A hand-held dispenser uses one small sprung piece in two places: it clicks a dial into five positions, and it brakes a sliding rack by rubbing on the housing. One shape must serve both. Distances are from the closed end of its bore.

- Bore: round, 3.52 mm at the closed end, 3.76 mm at the mouth, 13.1 mm deep; acetal at the dial, nylon (PA6) at the rack.
- Spring: 3 mm outside, 2.1 mm inside; it stands on the closed end and ends at 8.7 mm. It pushes with 6.5 N, and up to 8 N when pressed back.
- Dial: ABS face at 13.5 mm, with greased conical dimples 3.3 mm across, 0.8 mm deep, flanks 35° from the face. The piece must click in, and ride out when the dial is turned.
- Housing: smooth ABS wall at 14.2 mm, closing in by 0.5 mm over a 50 mm slide. Across the slide it is hollow, to a radius of 10.7 mm that narrows to 10.2 mm.
- Quantity: 20,000 a year.

The piece rubs on ABS and in its own bore, so I mould it in acetal, which slides well on ABS and nylon. Acetal on acetal is a poorer pair, apt to squeak and wear, so the bore at the dial gets a touch of the dimples' grease. From the spring's end at 8.7 mm to the wall at 14.2 mm is 5.5 mm, and that is its length. In the dial the same length puts the nose 0.66 mm into a dimple.

The nose is a 35° cone to match the dimples, so it seats on its flank and lifts out when the dial turns. It ends in a crown 1.5 mm across, domed by 0.03 mm. That is a radius of 9.4 mm, tighter than the wall's hollow, so a centred crown slides on its dome. It is only just tighter: where the hollow narrows to 10.2 mm, a shift of 0.07 mm to one side brings the crown's edge onto the wall, and the play in the bore allows 0.09 mm. That edge is blunt, a turn of 30°, and at the crown's side it runs along the slide, so it rubs there but doesn't scrape.

The body is 3.4 mm across behind the nose and 3.5 mm at the spring, which gives the mould its draft and still leaves about 0.18 mm in the bore. A spigot 2 mm long and 2.04 mm across centres the spring. The mould parts at the spring's seat, so no parting line crosses the nose or the sliding side.

CAD program (FreeCAD, mm):

```python
"""Plunger. The dial's detent and the rack's brake: a cone for the dimples, a low crown to slide on, and a spigot in its spring.

Z = 0 is the spring's seat, 8.7 mm from the bore's closed end; +Z points to the nose."""

from math import asin, cos, radians, sin, tan

import FreeCAD as App
import Part
from FreeCAD import Vector

DRAFT = 0.6
PLUNGER_R, PLUNGER_LENGTH, CROWN_HALF, CROWN_RISE = 1.7, 5.5, 0.75, 0.03
PLUNGER_SPRING = dict(wire=0.45, outer=3, active_coils=10, free_length=11.7, fitted_length=8.7)
DIMPLE_SLOPE = 35


def lean(length, angle=DRAFT):
    return length * tan(radians(angle))


edge, spigot = PLUNGER_LENGTH - CROWN_RISE, PLUNGER_SPRING["outer"] / 2 - PLUNGER_SPRING["wire"] - 0.03
shoulder = edge - lean(PLUNGER_R - CROWN_HALF, DIMPLE_SLOPE)

# half profile in the XZ plane, from the crown's top down the axis and back up to the crown's edge
outline = Part.makePolygon([
    Vector(0, 0, PLUNGER_LENGTH),
    Vector(0, 0, -2),
    Vector(spigot - 0.15, 0, -2),
    Vector(spigot, 0, 0),
    Vector(PLUNGER_R + lean(shoulder), 0, 0),
    Vector(PLUNGER_R, 0, shoulder),
    Vector(CROWN_HALF, 0, edge),
])

# the crown is a sphere centred on the axis
crown_r = (CROWN_HALF**2 + CROWN_RISE**2) / (2 * CROWN_RISE)
half_angle = asin(CROWN_HALF / crown_r) / 2
crown = Part.Arc(
    Vector(CROWN_HALF, 0, edge),
    Vector(crown_r * sin(half_angle), 0, PLUNGER_LENGTH - crown_r * (1 - cos(half_angle))),
    Vector(0, 0, PLUNGER_LENGTH),
).toShape()

profile = Part.Face(Part.Wire(outline.Edges + [crown]))
plunger = profile.revolve(Vector(0, 0, 0), Vector(0, 0, 1), 360)

result = plunger
Part.show(result)
```
